The back of a garden chair is a cloth stretched between two aluminium rails. The sitter's weight pulls the rails together, and something behind the cloth must hold them apart.

- Rails: 25 mm deep and 24 wide, inner faces 470 mm apart. The cloth lies 13 mm in front of the rails' centreline.
- The cloth sags up to 35 mm in the middle, in a smooth curve from rail to rail, and must not touch.
- Two are used per back. Each takes about 320 N of inward pull, applied at the cloth's level.
- They also keep the rails from shifting lengthwise against each other.
- Joined to the rails for good, then oven coated with them.
- Outdoor use.
- 40,000 a year.

A straight bar would meet the sagging cloth, so this one dives away from it. It leaves each rail at 9°, runs straight for 160 mm and curves gently through the middle. The critical place is not the centre but about 120 mm from each rail; there it still clears a sag of 38 mm.

I use 6063-T6 box tube, 50 × 15 mm with 2 mm walls. The 15 mm depth lies toward the cloth and saves room. The 50 mm width lies along the rail, which gives a long weld and resists racking.

The pull acts about 49 mm in front of the bar's middle: 320 × 49 is 16 Nm, and over a section modulus near 1,200 mm³ that is about 13 MPa.

The tube is bent first and its ends are then mitred on a mill, so that both lie flat against the rails for welding. A 3 mm hole on the side away from the cloth vents the closed tube in the oven.

The part in OpenSCAD (millimetres):

```openscad
// Back spreader.

$fn = 96;
BEND_FN = 600; // facets per turn of the large bend
eps = 0.01;

RAIL_Z = 247;
WALL = 2;
VENT_D = 3;
TUBE_R = 3;
RAIL_W = 24;
SPREADER_H = 15;
SPREADER_W = 50;
SPREADER_Y = -4.5;
SPREADER_RUN = 160;
SPREADER_TRIM = 4;
BACK_DIP = 9; // the spreader leaves the rails at this angle, and clears 38 of sag

RAIL_IN = RAIL_Z - RAIL_W / 2;

// The course of the bent tube, with x1 running from rail to rail
x1 = SPREADER_RUN * cos(BACK_DIP);
y1 = -SPREADER_RUN * sin(BACK_DIP);
bow = (RAIL_IN - x1) / sin(BACK_DIP);

// Square to the tube where it leaves the rail
module rail_end() {
    translate([0, SPREADER_Y, -RAIL_IN])
        rotate([BACK_DIP, 0, 0])
            children();
}

module section(width, height, r) {
    offset(r = r)
        square([width - 2 * r, height - 2 * r], center = true);
}

module swept(width, height, r) {
    // straight ends
    for (m = [0, 1])
        mirror([0, 0, m])
            rail_end()
                translate([0, 0, -SPREADER_TRIM])
                    linear_extrude(height = SPREADER_TRIM + SPREADER_RUN + eps)
                        section(width, height, r);

    // bend between them
    translate([0, SPREADER_Y + y1 + bow * cos(BACK_DIP), 0])
        rotate([0, 90, 0])
            rotate(-90 - BACK_DIP)
                rotate_extrude(angle = 2 * BACK_DIP, $fn = BEND_FN)
                    translate([bow, 0])
                        rotate(90)
                            section(width, height, r, $fn = 96);
}

module vent() {
    rail_end()
        translate([0, -SPREADER_H / 2 - eps, SPREADER_RUN - 2 * SPREADER_H])
            rotate([-90, 0, 0])
                cylinder(d = VENT_D, h = 2 * WALL + eps);
}

// holds the rails apart; its mitred ends dive away from the loaded cloth
module back_spreader() {
    difference() {
        intersection() {
            swept(SPREADER_W, SPREADER_H, TUBE_R);
            cube([RAIL_IN, RAIL_IN, 2 * RAIL_IN], center = true);
        }
        swept(SPREADER_W - 2 * WALL, SPREADER_H - 2 * WALL, TUBE_R - WALL);
        vent();
    }
}

back_spreader();
```
